The positioning gearbox of a gear shaper rocks on two trunnions, each in a split seat. We need the upper half of the near seat, which also carries an oil junction. Positions are from the trunnion's axis.

- Lower half: a flat iron face 52 mm wide and 330 long, level with the axis.
- Bush: bronze, 75.015 mm outside. The closed seat must nip it. Its flange lies on a 2.8 mm shim against the outer face and takes three M8 screws here, on a 100 mm circle at 30, 90 and 150 degrees.
- Oil junction: 32 mm long and 36 high on the outer face, centred 128 forward and 68 up. Its one M5 screw sits 10 mm above that centre and reaches 5 mm into the part.
- Motor flange: bolted to the gearbox, it hangs over this half and dips to 92 mm above the axis as the gearbox rocks.
- Load: the gearbox's screw may carry 20 kN either way, so 10 kN can lift this half.
- Swing arm: it carries both seats, and hangs from the gearbox by their upper halves. At its lowest it rests on two stops on the base.
- It must come off for a bush change and return to the same place.
- We build 20 a year, with one in each machine.

This half has to hold down 10 kN, nip a bush and offer a face for the junction. I mill it from C45 flat bar, 288 x 52 x 88 mm. The junction reaches 144 mm forward and 86 up, so that length and height just back it, but for the rounded edges.

The half bore is 75 mm, which leaves 0.015 mm of nip on the bush. Twelve M10 screws stand in pairs on both sides of the bore and share the lift at 10,000/12 = 830 N each. Their heads sit in counterbores 52 mm above the joint, so 70 mm screws still reach 18 mm into the seat. From the top face they would have to be 106 long.

Two 10 mm dowels locate the block. Their holes here are 10.03 mm, a slip fit, so the block lifts off and returns to its place. The swing arm must first be lowered on to its stops: until then its weight pulls on this half, and the motor flange backs the worm that holds it up. Then the flange must be unbolted: it leaves only 4 mm over the block, and the dowels stand 20 mm into it.

The junction's M5 thread runs out into a counterbore, above the screw's head. It has 5 mm of metal there, as much as the screw uses.

CAD program (build123d, mm):

```python
"""Junction cap block. The cap block that carries the oil junction."""

import math
from build123d import *

SCREW_Y = 22
UPPER_X, UPPER_Z = 741, 180  # the trunnions' axis, from the same origin as JUNCTION_AT
UPPER_HALF = 141
BLOCK_L, BLOCK_W, BLOCK_H, BLOCK_SEAT = 288, 52, 88, 52
BLOCK_SCREW_X, BLOCK_SCREW_Y, BLOCK_DOWEL_X = (64, 98, 131), 12.5, 114.5
BLOCK_R, BLOCK_TOP_R, BLOCK_DOWEL_SINK = 4, 3, (16, 58)
BUSH_D = 75
BUSH_T = 18
BUSH_PCD = 100
BUSH_SCREW_ANGLE = 30
OIL_JUNCTION = (32, 36, 22)
JUNCTION_AT = (869, 248)
PITCH = {3: 0.5, 4: 0.7, 5: 0.8, 6: 1, 8: 1.25, 10: 1.5, 12: 1.75, 14: 2, 16: 2}
CLEAR = {3: 3.4, 4: 4.5, 5: 5.5, 6: 6.6, 8: 9, 10: 11, 12: 13.5, 16: 17.5}
SINK = {3: 6, 4: 8, 5: 10, 6: 11, 8: 14, 10: 18, 12: 20}
DOWEL_SLIP = 10.03
CUT = Mode.SUBTRACT
ABOVE, BELOW = (Align.CENTER, Align.CENTER, Align.MIN), (Align.CENTER, Align.CENTER, Align.MAX)
NEAR = Rot(90, 0, 0)


def spin(angle):
    return Rot(0, 0, angle)


def lift(z):
    return Pos(0, 0, z)


def polar(radius, angle):
    return radius * math.cos(math.radians(angle)), radius * math.sin(math.radians(angle))


def about(middle, width):
    return middle - width / 2, middle + width / 2


def size(span):
    return abs(span[1] - span[0])


def bolt_circle(pcd, count, z=0, start=0):
    return [Pos(*polar(pcd / 2, start + 360 * k / count), z) for k in range(count)]


def on(frames, places):
    """Each of the places in each of the frames."""
    return [frame * place for frame in (frames if isinstance(frames, list) else [frames]) for place in places]


UPPER_BLOCKS = [Pos(UPPER_X, SCREW_Y, UPPER_Z) * spin(turn) * Pos(0, -UPPER_HALF - BLOCK_W / 2, 0) for turn in (0, 180)]
JUNCTION = Pos(JUNCTION_AT[0], SCREW_Y - UPPER_HALF - BLOCK_W, JUNCTION_AT[1]) * NEAR * spin(180)
BLOCK_SCREWS = [Pos(a * x, b * BLOCK_SCREW_Y, BLOCK_SEAT) for a in (-1, 1) for x in BLOCK_SCREW_X for b in (-1, 1)]
BLOCK_DOWELS = [Pos(a * BLOCK_DOWEL_X, 0, 0) for a in (-1, 1)]
BUSH_SCREWS = bolt_circle(BUSH_PCD, 6, BUSH_T - 9, BUSH_SCREW_ANGLE)
BLOCK_FACE = Pos(0, -BLOCK_W / 2, 0) * NEAR
JUNCTION_SCREW = Pos(0, -10, OIL_JUNCTION[2] - 7)
JUNCTION_THREAD = UPPER_BLOCKS[0].inverse() * JUNCTION * JUNCTION_SCREW


def across(axis, span):
    """The sketch plane of a feature that runs along the axis over the span."""
    low, high = sorted(span)
    return {"x": Plane.YZ.offset(low), "y": Plane.XZ.offset(-high), "z": Plane.XY.offset(low)}[axis]


def prism(axis, span, points, radius=0, mode=Mode.ADD):
    plane = across(axis, span)
    with BuildSketch(plane) as outline:
        Polygon(*points, align=None)
        if radius:
            fillet(outline.vertices(), radius)
    extrude(outline.sketch, amount=size(span), dir=plane.z_dir, mode=mode)


def block(x, y, z, radius=0, axis="z", mode=Mode.ADD):
    """A box; its edges along the axis are rounded."""
    span, (a0, a1), (b0, b1) = {"x": (x, y, z), "y": (y, x, z), "z": (z, x, y)}[axis]
    prism(axis, span, [(a0, b0), (a1, b0), (a1, b1), (a0, b1)], radius, mode)


def turned(points, mode=Mode.ADD, rounded=(), radius=0):
    """A profile of (radius, z), revolved about z; some of its corners may be rounded."""
    with BuildSketch(Plane.XZ) as section:
        Polygon(*points, align=None)
        if rounded:
            fillet([section.vertices().sort_by_distance(corner)[0] for corner in rounded], radius)
    revolve(section.sketch, Axis.Z, mode=mode)


def stepped(steps, edge=0, mode=Mode.ADD):
    """A stepped shaft or bore along z, both ends chamfered by edge."""
    rim = [(d / 2, z) for d, *span in steps for z in span]
    (r0, z0), (r1, z1) = rim[0], rim[-1]
    if edge:
        rim = [(r0 - edge, z0), (r0, z0 + edge), *rim[1:-1], (r1, z1 - edge), (r1 - edge, z1)]
    turned([(0, z0), *rim, (0, z1)], mode)


def drill(places, diameter, depth, align=BELOW):
    with Locations(*places):
        Cylinder(diameter / 2, depth, align=align, mode=CUT)


def tap(places, thread, length):
    """Tapped holes for screws of that length under the head."""
    depth = math.ceil(length + 1.5 * PITCH[thread])
    with BuildPart() as hole:
        stepped([(round(thread - PITCH[thread] + 0.01, 1), -math.ceil(depth + 3 * PITCH[thread]), -depth), (thread, -depth, 0)])
    with Locations(*places):
        add(hole.part, mode=CUT)


def clear(places, thread, depth, sink=0):
    """Clearance holes under the heads, and counterbores over them."""
    drill(places, CLEAR[thread], depth)
    if sink:
        drill(places, SINK[thread], sink, ABOVE)


def make_cap_block():
    dowels = on(lift(BLOCK_H), BLOCK_DOWELS)
    with BuildPart() as cap:
        block(about(0, BLOCK_L), about(0, BLOCK_W), (0, BLOCK_H), BLOCK_R)
        fillet(cap.faces().sort_by(Axis.Z)[-1].edges(), BLOCK_TOP_R)
        drill([BLOCK_FACE], BUSH_D, BLOCK_W)
        clear(BLOCK_SCREWS, 10, BLOCK_SEAT, BLOCK_H)
        drill(dowels, *BLOCK_DOWEL_SINK)
        drill(dowels, DOWEL_SLIP, BLOCK_H)
        tap(on(BLOCK_FACE, BUSH_SCREWS[:3]), 8, 25)
    return cap.part


with BuildPart() as cap:
    add(make_cap_block())
    tap([JUNCTION_THREAD], 5, 20)

result = cap.part
```
